Closes the lower end of a 22 mm air cylinder and guides the rod's tail where it leaves. Datum: the circlip's upper face, z = 0, cylinder upward.

- Seat: 23 H7 up to z = 4.4, then narrowing at 20° a side to 22.6 mm.
- Circlip: 23 × 1.2 mm. Inside 15 mm diameter the space below it is free down to z = -1.9.
- Rod tail: ground, 6.97 mm, stroke 5.5 mm. Its 13 mm hub must land at z = 5.
- Seal both the seat and the tail with O-rings of 1.5 mm cord.
- Air: 0.68 MPa from above, about 256 N on the circlip.
- Side load from the tail when locked: about 740 N, static, with the 10 kg payload held sideways 160 mm beyond the tool face. Looseness in the seat adds to the lock's play.
- It must come out for new seals without a puller.
- 500 needed yearly.

Seal carrier and bearing can be one piece if it is made of bearing metal, so I turn it from phosphor bronze. Press seat, bore and both grooves are cut in one chucking and stay concentric.

- The outside is 23.02 mm, +0.021/0. In the H7 seat it is at most 0.041 mm tight: close enough to guide, light enough for the rod to push it out.
- The body is 5 mm long, so the hub lands at the right height. Its top tapers to 22.5 mm to match the narrowing seat.
- Inner and outer grooves lie at the same height, 2 mm wide and 1.3 mm deep. They squeeze the 1.5 mm cords by 13 %, which keeps drag low.
- A 12 mm nose, 1.2 mm long, runs down inside the circlip and lengthens the bearing. The 7 mm bore then carries 740 N at under 30 MPa.

The part in FreeCAD (millimetres):

```python
"""Cylinder cap. z = 0 is the end of the nose. The cap is also the tail's bearing."""

import FreeCAD as App
import Part
from FreeCAD import Vector

EDGE = 0.3
BURR = 0.2  # chamfer of the bore at the nose's end
BORE = 22
CAP_D, CAP_T, CAP_TIGHT = 23, 5, 0.02  # a light press, so that it guides without play; the rod pushes it out for service
RAMP = 1.4  # length of a 20 degree lead-in for each mm of diameter; the cap's own stops on the one at its seat's end
CAP_END = (CAP_D + BORE) / 2
CAP_LEAD = RAMP * (CAP_D - CAP_END)
NOSE_D, NOSE_L = 12, 1.2
TAIL_D = 7
GLAND = 1.3
GROOVE_W = 2
CAP_GROOVE = NOSE_L + (CAP_T - GROOVE_W) / 2


def half_section(corners, base=0):
    """Half section of a turned piece from (diameter, z) or (diameter, z, chamfer) corners; the height base becomes z = 0."""
    points = [Vector(c[0] / 2, 0, c[1] - base) for c in corners]
    outline = []
    for i, (corner, point) in enumerate(zip(corners, points)):
        if len(corner) == 3:
            for neighbour in (points[i - 1], points[(i + 1) % len(points)]):
                outline.append(point + (neighbour - point).normalize() * corner[2])
        else:
            outline.append(point)
    return Part.Face(Part.makePolygon(outline + outline[:1]))


top, outer, low, high = NOSE_L + CAP_T, CAP_D + CAP_TIGHT, CAP_GROOVE, CAP_GROOVE + GROOVE_W
section = half_section([
    (TAIL_D, 0, BURR), (NOSE_D, 0, EDGE), (NOSE_D, NOSE_L), (outer, NOSE_L), (outer, low), (CAP_D - 2 * GLAND, low),
    (CAP_D - 2 * GLAND, high), (outer, high), (outer, top - CAP_LEAD), (CAP_END, top), (TAIL_D, top, EDGE), (TAIL_D, high),
    (TAIL_D + 2 * GLAND, high), (TAIL_D + 2 * GLAND, low), (TAIL_D, low)])
cap = section.revolve(Vector(0, 0, 0), Vector(0, 0, 1), 360)

result = cap
Part.show(result)
```
